We need a robot arm with a claw for a wooden walking toy. It has no drive: a peg in the arm rests on the front edge of the leg beside it, and the leg's rocking, 5.6 degrees each way, moves the arm.

Datum is the shoulder bar's axis.

- The bar is a flat section, 5.6 x 3 mm, and the arm turns on it. There are 3.7 mm between the spacer inboard and the bush outboard.
- The leg's front edge runs 8.8 mm ahead of the axis. With the peg resting there, the upper arm should stand 55 degrees from the leg.
- The peg has a 3 x 3 mm shank and a head 7.3 mm long and 3 mm thick, which lies lengthwise along the arm.

A child may raise the arm by hand, or hang the robot from its claw with 2 N. The same outline should fit both sides. 20,000 a year, used indoors.

The gap on the bar allows one flat ply, so I laser-cut the arm from 3 mm birch plywood, which leaves 0.7 mm of end play. The bar measures 6.35 mm over its corners, and a 6.7 mm bore turns on them freely.

The peg's place follows from the 55 degrees. The near end of its head must touch the leg's edge, which puts the slot 15.4 mm from the axis. The slot is 0.08 mm narrower than the shank, so the peg is held by its press fit.

The upper arm is 30.4 mm long. The forearm is 36.8 mm long and bends up 18.5 degrees, so the claw points forward while the upper arm droops. The claw is part of the same outline. With 2 N at its tip, some 63 mm beyond the peg's slot, the wood beside that slot sees 126/75 = 1.7 MPa. The claw's lower finger is weaker: 4 mm from its tip it is only 1.4 mm wide, and the same 2 N gives 2 x 4/(3 x 1.4²/6) = 8 MPa. Birch plywood bears about 20 MPa even aslant to its grain, so both places hold. The round-ended slots in both limbs are decoration.

CAD program (OpenSCAD, mm):

```openscad
// Arm.

$fn = 96;

T = 3; // birch plywood, sanded to within 0.05; each batch is gauged and T set to it, so that slots and stacks follow the sheet
GRIP = 0.08; // a pressed tab is so much wider than its slot; both are cut edges, so only the kerf bears on it
SLOT = T + 0.1; // across a tab's thickness, which needn't grip
FINEST = 2.2; // the laser's smallest round hole
LEG_W = 17.6;
PEG_HEAD_W = 7.3;
PEG_JOURNAL = 3;
ARM_ROOT_D = 14;
UPPER_ARM = 30.4;
ELBOW_D = 13.8;
ELBOW_BEND = 18.5;
UPPER_ARM_W = [13.6, 11.2]; // at both ends of each
FOREARM_W = [12.4, 6.8];
FOREARM = 36.8;
WRIST_HOLE_D = FINEST;
FOREARM_SLOT_X = 16.3;
FOREARM_SLOT_L = 18;
FOREARM_SLOT_W = 2.4;
ARM_SLOT_X = 20.4;
ARM_SLOT_L = 4.4;
ARM_SLOT_W = 2.2;
ARM_BORE = 6.7; // turns on the shoulder bar's corners
ARM_OPENING = 55; // between arm and leg, when the arm's peg rests on the leg's front edge
ARM_PEG_X = (LEG_W / 2 + T / 2 * cos(ARM_OPENING)) / sin(ARM_OPENING) + PEG_HEAD_W / 2;
CLAW = [ // three points an arc, from the wrist's hole: along the forearm, and up
    [[-1.6, 3.4], [3, 5.8], [8.1, 5.2]],
    [[8.1, 5.2], [8.4, 4.4], [7.8, 3.7]],
    [[7.8, 3.7], [3.4, -0.3], [10.6, 0.3]],
    [[10.6, 0.3], [11.3, 0.8], [11.9, 0.1]],
    [[11.9, 0.1], [9.8, -4.2], [5, -6]],
    [[5, -6], [1.3, -5.4], [-1.6, -3.4]],
];
ARC_STEPS = 48;
eps = 0.01;

// centre of the circle through three points
function arc_centre(a, b, c) =
    let (u = b - a, v = c - a, uu = u * u, vv = v * v)
    a + [v[1] * uu - u[1] * vv, u[0] * vv - v[0] * uu] / (2 * cross(u, v));

// points from a through b to c
function arc_points(a, b, c) =
    let (
        m = arc_centre(a, b, c),
        r = norm(a - m),
        start = atan2(a[1] - m[1], a[0] - m[0]),
        end = atan2(c[1] - m[1], c[0] - m[0]),
        sweep = cross(b - a, c - a) > 0
            ? (end - start + 360) % 360
            : -((start - end + 360) % 360)
    )
    [
        a,
        for (i = [1 : ARC_STEPS - 1])
            let (t = start + sweep * i / ARC_STEPS)
            m + r * [cos(t), sin(t)],
        c
    ];

module taper(length, widths) {
    polygon([
        [0, -widths[0] / 2],
        [length, -widths[1] / 2],
        [length, widths[1] / 2],
        [0, widths[0] / 2],
    ]);
}

module slot(length, width) {
    hull()
        for (side = [-1, 1])
            translate([side * (length - width) / 2, 0])
                circle(d = width);
}

module claw() {
    first = CLAW[0][0];
    last = CLAW[len(CLAW) - 1][2];
    polygon([
        // reaches a little into the forearm
        [first[0] - eps, first[1]],
        for (arc = CLAW)
            let (points = arc_points(arc[0], arc[1], arc[2]))
            for (i = [0 : ARC_STEPS - 1]) points[i],
        last,
        [last[0] - eps, last[1]],
    ]);
}

module elbow() {
    translate([UPPER_ARM, 0])
        rotate(ELBOW_BEND)
            children();
}

module wrist() {
    elbow()
        translate([FOREARM, 0])
            children();
}

module arm() {
    linear_extrude(height = T, center = true)
        difference() {
            union() {
                circle(d = ARM_ROOT_D);
                taper(UPPER_ARM, UPPER_ARM_W);
                elbow() {
                    circle(d = ELBOW_D);
                    taper(FOREARM + CLAW[0][0][0], FOREARM_W);
                }
                wrist() claw();
            }
            elbow()
                translate([FOREARM_SLOT_X, 0])
                    slot(FOREARM_SLOT_L, FOREARM_SLOT_W);
            wrist() circle(d = WRIST_HOLE_D);
            translate([ARM_SLOT_X, 0])
                slot(ARM_SLOT_L, ARM_SLOT_W);
            translate([ARM_PEG_X, 0])
                square([PEG_JOURNAL - GRIP, SLOT], center = true);
            circle(d = ARM_BORE);
        }
}

arm();
```
